One person pushes a 120 kg medical cart by this part, between rooms and over 10 mm thresholds. It goes on a lug of the cart's frame: S235 plate, 12 mm thick and 76 mm wide, with its top face 810 mm above the floor. Measure from the lug's rear edge. The cart's rear wall stands 152 mm ahead of it at the lug and curves away to both sides: 200 mm off the lug's middle it is 175 mm ahead on the left and 200 mm on the right, as seen by the person who pushes. A display column occupies the lug from 117 to 149 mm ahead. Both hands need a grip, one on each side of the lug. The worst push is 480 N, level and towards the cart, applied by one hand up to 140 mm off the lug's middle. The frame is powder coated after it is built. Sleeves and cables must find no end to catch on. We need 200 a year.

The lug is narrow and the hands are wide apart, so the part is a bar carried at its middle. I bend it from 30 x 3 mm steel tube, which a hand closes round and which can be welded to the lug and coated with the frame.

The bow is 400 mm wide between centres, with 280 mm of straight bar. The worst push acts 140 − 38 = 102 mm outside the lug's edge. That is 49 N m on a section modulus of 1,565 mm³, or 31 MPa, against a yield of 235.

Both ends turn towards the cart through bends of 60 mm radius, two tube diameters. They reach 120 mm forward of the bar's centre line, so the open ends face the wall, where plugs can close them. With the bar's centre 20 mm ahead of the lug's edge, the ends lie 140 mm ahead of that edge, and the legs pass far to either side of the column.

The wall curves away there, so the ends stop 35 mm short of it on the left and 60 mm on the right. With flat plugs, a sleeve or a cable could slip into these gaps and catch on an end, so the part as drawn misses that need until plugs that bridge the gaps are fitted. Longer legs would be in the way of the cart's walls, which slide off sideways past the ends with only 12 mm to spare beside the lug. So the tube stays as it is, and I ask the plugs' designer for plugs of soft closed-cell foam rubber with heads 30 mm across that reach the wall: 40 and 65 mm long at their middle, and cut to the wall's slant. That is 5 mm more than the gaps, so the heads press on the wall and leave no slit when handle or wall stands a little off. The wall leaves no room to pull them straight out, so their stems go only 10 mm into the tube. When the cart's walls have to come off, a hand squeezes each head another 10 mm shorter, which makes 15 mm of the left one's 40, and takes the plug out sideways.

CAD program (build123d, mm):

```python
"""Push handle. Its bar lies along x, and the cart is towards -y.

The origin is in the middle of the bar's centre line, 20 mm ahead of the lug's rear edge and 15 mm above the lug's top face.
"""

from build123d import *

HANDLE = 400
HANDLE_TUBE = (30, 3)
HANDLE_BEND = 60
HANDLE_END = 60


def both(size):
    return -size / 2, size / 2


# Foam plugs have to bridge the gaps between these ends and the cart's wall
HANDLE_ENDS = [Pos(x, -HANDLE_BEND - HANDLE_END, 0) * Rot(90, 0, 0) for x in both(HANDLE)]

size, wall = HANDLE_TUBE
end = -HANDLE_BEND - HANDLE_END
with BuildPart() as part:
    with BuildLine() as path:
        FilletPolyline((-HANDLE / 2, end), (-HANDLE / 2, 0), (HANDLE / 2, 0), (HANDLE / 2, end), radius=HANDLE_BEND)
    with BuildSketch(Plane(HANDLE_ENDS[0])):
        Circle(size / 2)
        Circle(size / 2 - wall, mode=Mode.SUBTRACT)
    sweep(path=path.wire())

result = part.part
```
